- Carries a drone's two battery packs as one unit, which slides 20 mm back and lifts off. Datum: craft centre, x right, y forward, tray latched; sizes in mm.
- Packs: 90 × 206 × 72 and 2.55 kg each, side by side from y = −115 to 91. Two straps, 20 × 1.5, go round both at y = −67 and 43.
- It slides on a flat plastic floor 197 wide. A trough in this floor, 7 deep, leaves room for the straps under the tray; at its top it is 188 wide and runs from y = −111 to 71.
- Front keeper: 80 wide, overhanging from y = 95.4, end stop at 103.5, 3.5 high inside.
- Rear hook: foot 30 wide from y = −148 to −138, its nose reaching back to −155, 3.5 above the floor. It must find its opening by feel and stop the slide.
- A spring plunger sits on top: 8 spigot at y = −174, M3 screw at −161.
- Damp, dusty; 2,000 a year.

Phenolic laminate doesn't conduct, which matters under lithium packs, and it stands damp. At 3 mm it has 0.5 mm of play under keeper and hook. It is routed, as a laser would char the edges, and char conducts. The window's corners, of 0.8 mm radius, take a 1.5 mm cutter.

The plate is 194 mm wide, just inside the flat floor. Its front edge at y = 102 mm lies 6.6 mm under the keeper. Behind the packs it narrows to a tongue for the plunger.

The hook's window does three jobs. Its front part is 45 mm wide, so it drops over the 30 mm hook without aiming. Sloping sides narrow it to 30.8 mm and steer the tray home. Its front edge meets the hook after 20 mm and ends the slide.

Strap slots of 26 × 3.5 mm lie close to the packs' sides. Further slots save mass.

The plunger's spigot gets an 8.3 mm hole. Its screw hole is countersunk from below, so nothing drags on the floor.

CAD program (CadQuery, mm):

```python
"""Tray plate."""

import cadquery as cq

M3 = 3
M4 = 4
M6 = 6
CLEAR = {M3: 3.4, M4: 4.2, M6: 6.6}
SUNK_HEAD = {M3: (6.72, 1.86, 2)}  # ISO 10642: head, height, key
TROUGH_Y = -20
PACK, PACK_Y = (90, 206, 72), -12
TRAY_HALF = [(30, -194), (36, -152), (54, -134), (97, -134), (97, 92), (84, 102)]
TRAY_T = 3
STRAP_W, STRAP_T, STRAP_Y = 20, 1.5, (PACK_Y - 55, PACK_Y + 55)
TRAY_TRAVEL = 20
PLUNGER_Y = -174
HOOK_Y = -143
HOOK_W = 30
HOOK_FOOT = 10
HOOK_FUNNEL = 7.5
PLUNGER_SPIGOT = 8
PLUNGER_SCREW_Y = 13


def mirrored(half):
    """A closed outline from its right half."""
    return half + [(-x, y) for x, y in reversed(half) if x]


def outline(points, radius):
    """A polygon with round corners."""
    return cq.Sketch().polygon(points + points[:1]).vertices().fillet(radius).reset()


def hook_window():
    """Its wide end drops over the hook wherever the tray lies in the bay, and is the stop at which the tray lifts; its flanks steer the tray home."""
    back, front = HOOK_Y - HOOK_FOOT / 2 - 0.2, HOOK_Y + HOOK_FOOT / 2 + TRAY_TRAVEL
    narrow, wide = HOOK_W / 2 + 0.4, HOOK_W / 2 + HOOK_FUNNEL
    return outline(mirrored([(narrow, back), (narrow, back + 2), (wide, back + 12), (wide, front)]), 0.8)


drilled = True

plate = cq.Workplane("XY").placeSketch(outline(mirrored(TRAY_HALF), 8)).extrude(TRAY_T)
for side in (-1, 1):
    plate = plate.cut(
        cq.Workplane("XY", origin=(side * 36, TROUGH_Y, 0))
        .rarray(1, 18, 1, 9)
        .slot2D(54, 6, -side * 30)
        .extrude(TRAY_T)
    )
    plate = plate.cut(
        cq.Workplane("XY")
        .pushPoints([(side * (PACK[0] + STRAP_T / 2), y) for y in STRAP_Y])
        .slot2D(STRAP_W + 6, 3.5, 90)
        .extrude(TRAY_T)
    )
    plate = plate.cut(
        cq.Workplane("XY", origin=(side * 86.5, TROUGH_Y, 0))
        .rarray(7, 1, 2, 1)
        .slot2D(32, 3.5, 90)
        .extrude(TRAY_T)
    )
plate = plate.cut(
    cq.Workplane("XY", origin=(0, TROUGH_Y, 0))
    .rarray(76, 64, 3, 3)
    .slot2D(32, 3.5, 90)
    .extrude(TRAY_T)
)
plate = plate.cut(cq.Workplane("XY").placeSketch(hook_window()).extrude(TRAY_T))
plate = plate.cut(
    cq.Workplane("XY", origin=(0, PLUNGER_Y, 0)).circle(PLUNGER_SPIGOT / 2 + 0.15).extrude(TRAY_T)
)
if drilled:
    plate = (
        plate.faces("<Z")
        .workplane(origin=(0, PLUNGER_Y + PLUNGER_SCREW_Y, 0))
        .cskHole(CLEAR[M3], SUNK_HEAD[M3][0], 90)
    )

result = plate
```
